In a prosthetic knee, a steel plunger slides up and down through the middle of a hardened casting. Give it something good to run in.

Heights are from the knee's lower axles. The casting has a 7 mm hole from z -9 down to z -28.5, open at both ends. The plunger's rod is ground to 4.92 mm. It moves 8.4 mm at every step, under 140 to 310 N. The pin that pushes it touches its head up to 1.5 mm off centre. That head is 6.2 mm wide and 2 mm thick, and its underside comes down to z -8.2. Below, a piston's face stands at z -30.5.

The knee is open to dust, and gets grease only at service. 400 a year.

Hardened steel sliding on hardened steel with little grease would score, so the guide is phosphor bronze, turned from bar.

The push is off centre, so length matters most. I use the hole's whole 19.5 mm, nearly four rod diameters. The tipping moment is at most 310 N x 1.5 mm = 465 Nmm, which the guide's two ends hold with about 24 N each. The pin also rubs across the head, 2.8 mm above the guide at full stroke. With a friction of 0.15 that is 310 N x 0.15 = 46.5 N sideways, and puts 46.5 N x 22.3 / 19.5 = 53 N more on the upper end. Its 77 N in all make only 3 MPa, even if the top 5 mm of the bore carry them alone. Flush ends also leave 0.8 mm under the plunger's head at full stroke.

The bore is 5 mm, which gives the rod 0.08 mm of play before pressing. The outside is 7.04 mm, a press fit that needs no flange or screw, and leaves a 1 mm wall. One end tapers over 0.6 mm to start it straight in the hole.

CAD program (FreeCAD, mm):

```python
"""Plunger guide. Here z = 0 is its lower, tapered end, which sits at z -28.5 from the knee's lower axles."""

import FreeCAD as App
import Part
from FreeCAD import Vector

BUSH_PRESS = 0.04
PYRAMID_TOP = 31.5
LOWER_DOME = 3  # the height over the lower axles from which PYRAMID_TOP is measured down
POCKET_FLOOR = -9
PLUNGER_D = 5
GUIDE_D, GUIDE_Z = 7, LOWER_DOME - PYRAMID_TOP
GUIDE_L = POCKET_FLOOR - GUIDE_Z
GUIDE = [(GUIDE_D - 0.5, 0), (GUIDE_D + BUSH_PRESS, 0.6), (GUIDE_D + BUSH_PRESS, GUIDE_L)]


def turned(profile):
    """Half the section of a turned profile, closed along the axis."""
    points = [Vector(d / 2, 0, z) for d, z in profile]
    points = [Vector(0, 0, points[0].z)] + points + [Vector(0, 0, points[-1].z)]
    return Part.Face(Part.makePolygon(points + points[:1]))


guide = turned(GUIDE).revolve(Vector(0, 0, 0), Vector(0, 0, 1), 360)
guide = guide.cut(Part.makeCylinder(PLUNGER_D / 2, GUIDE_L))

result = guide
Part.show(result)
```
